The hollow lower arm of a coating robot has an opening at the shoulder, through which fitters reach the cable loops. This part closes it.

- The opening is an oval: two half circles of 84 mm radius, with centres 62 mm apart.
- Round it runs a flat machined land, out to a radius of 101 mm.
- Between land and lid lies a 1 mm rubber gasket, to be squeezed evenly to 0.8 mm.
- M5 threads can be put anywhere in the land.
- Clean air inside stands 5 mbar above the booth. Powder settles outside and is wiped off, so nothing may stick out.
- It swings with the arm, so it should be light.
- It comes off for service. 100 a year.

Air pressure is no load here: 5 mbar over the opening is about 16 N. What matters is an even squeeze on the gasket.

The lid is a flat oval, 262 x 200 mm, laser-cut from aluminium 5052 and then drilled. It weighs about 0.56 kg, a third of the same lid in steel.

Fourteen M5 screws sit 8 mm in from the edge, near the middle of the land. They are 48 mm apart round the ends and 62 mm apart along the straight sides.

The heads are countersunk so that a cloth passes over them. The countersink is 2.95 mm deep, which would leave a knife edge in 3 mm sheet, so the lid is 4.76 mm thick. That also keeps it stiff between screws.

The part in OpenSCAD (millimetres):

```openscad
// Shoulder lid.

$fn = 96;
eps = 0.01;

CLEAR_5 = 5.5;  // clearance hole, ISO 273
LID_LENGTH = 62;
LID_R = 100;
LID_SCREWS = 14;
LID_T = 4.76;
LID_EDGE = 8;
CONE = 11.4;

// A through hole down from z = 0, with a 90 degree countersink.
module hole(d, depth, cone) {
    sink = (cone - d) / 2;
    translate([0, 0, -depth - eps])
        cylinder(d = d, h = depth + 2 * eps);
    translate([0, 0, -sink])
        cylinder(r1 = d / 2, r2 = cone / 2 + eps, h = sink + eps);
}

// Screws round an oval lid, from its middle.
module oval_screws() {
    half = LID_SCREWS / 2;
    for (side = [0, 180], k = [0 : half - 1])
        rotate([0, 0, side])
            translate([LID_LENGTH / 2, 0, 0])
                rotate([0, 0, -90 + 180 * k / (half - 1)])
                    translate([LID_R - LID_EDGE, 0, 0])
                        children();
}

difference() {
    linear_extrude(height = LID_T)
        hull()
            for (s = [-1, 1])
                translate([s * LID_LENGTH / 2, 0])
                    circle(r = LID_R, $fn = 360);

    translate([0, 0, LID_T])
        oval_screws()
            hole(CLEAR_5, LID_T, CONE);
}
```
